A gear case on a robot's wrist is closed by a flat plate, and the joint must keep grease in and jets of mild, oily cleaner out. The case is two overlapping bores of 113 and 73 mm, with centres 84 mm apart. Its face and the plate share one outline: circles of 137 and 97 mm about those centres, joined by tangents. Nine M5 screws clamp the joint. Six stand 62.5 mm from the large centre, at 55, 105, 155, 205, 255 and 305° from the line towards the small one; three stand 42.5 mm from the small centre, at 0 and ±75°. The gears turn 4 mm below the face. Design the seal for this joint; we build 300 wrists a year.

Oil, grease and cleaner together point to fluoroelastomer. A flat sheet needs no groove in the casting, and at 300 a year a water jet cuts it without a die. A laser must not be used: it burns fluoroelastomer, which then gives off hydrogen fluoride, a poisonous and corrosive gas.

The sheet is 2 mm thick, to be squeezed by a fifth to 1.6 mm. The outside follows the shared outline, so the edge shows whether it lies right. Nine 5.5 mm holes clear the M5 screws and hold the gasket in place during assembly.

The land round the bores narrows to 12 mm, which leaves as little as 3.25 mm of rubber outside a hole. The band is 17 mm wide, so its inner edge overhangs the bores by up to 5 mm. That part isn't clamped, and it stays 4 mm above the gears.

The model, in CadQuery:

```python
"""Cheek gasket."""

from math import acos, cos, degrees, radians, sin
import cadquery as cq

GASKET = 2
CLEAR = {4: 4.5, 5: 5.5, 6: 6.6, 8: 9, 10: 11, 12: 13.5}


def polar(r, angle):
    return r * cos(radians(angle)), r * sin(radians(angle))


WRIST_MODULE = 2
CHEEK_TEETH = (52, 32)
CHEEK_CENTRES = WRIST_MODULE * sum(CHEEK_TEETH) / 2
CHEEK_ROOMS = [WRIST_MODULE * (teeth + 2) + 5 for teeth in CHEEK_TEETH]
CHEEK_WALL = 12
CHEEK_SCREWS = [*(polar((CHEEK_ROOMS[0] + CHEEK_WALL) / 2, a) for a in (55, 105, 155, 205, 255, 305)),
                *((CHEEK_CENTRES + x, y) for x, y in (polar((CHEEK_ROOMS[1] + CHEEK_WALL) / 2, a) for a in (-75, 0, 75)))]


def cheek_outline(grow=0):
    large, small = (d / 2 + CHEEK_WALL + grow for d in CHEEK_ROOMS)
    touch = degrees(acos((large - small) / CHEEK_CENTRES))
    (x0, y0), (x1, y1) = polar(large, touch), polar(small, touch)
    return (
        cq.Workplane("XY")
        .moveTo(x0, y0)
        .threePointArc((-large, 0), (x0, -y0))
        .lineTo(CHEEK_CENTRES + x1, -y1)
        .threePointArc((CHEEK_CENTRES + small, 0), (CHEEK_CENTRES + x1, y1))
        .close()
    )


thickness = GASKET
d = CLEAR[5]

screw_holes = cq.Workplane("XY").pushPoints(CHEEK_SCREWS).circle(d / 2).extrude(thickness)

result = (
    cheek_outline().extrude(thickness)
    .cut(cheek_outline(-CHEEK_WALL - 5).extrude(thickness))
    .cut(screw_holes)
)
```
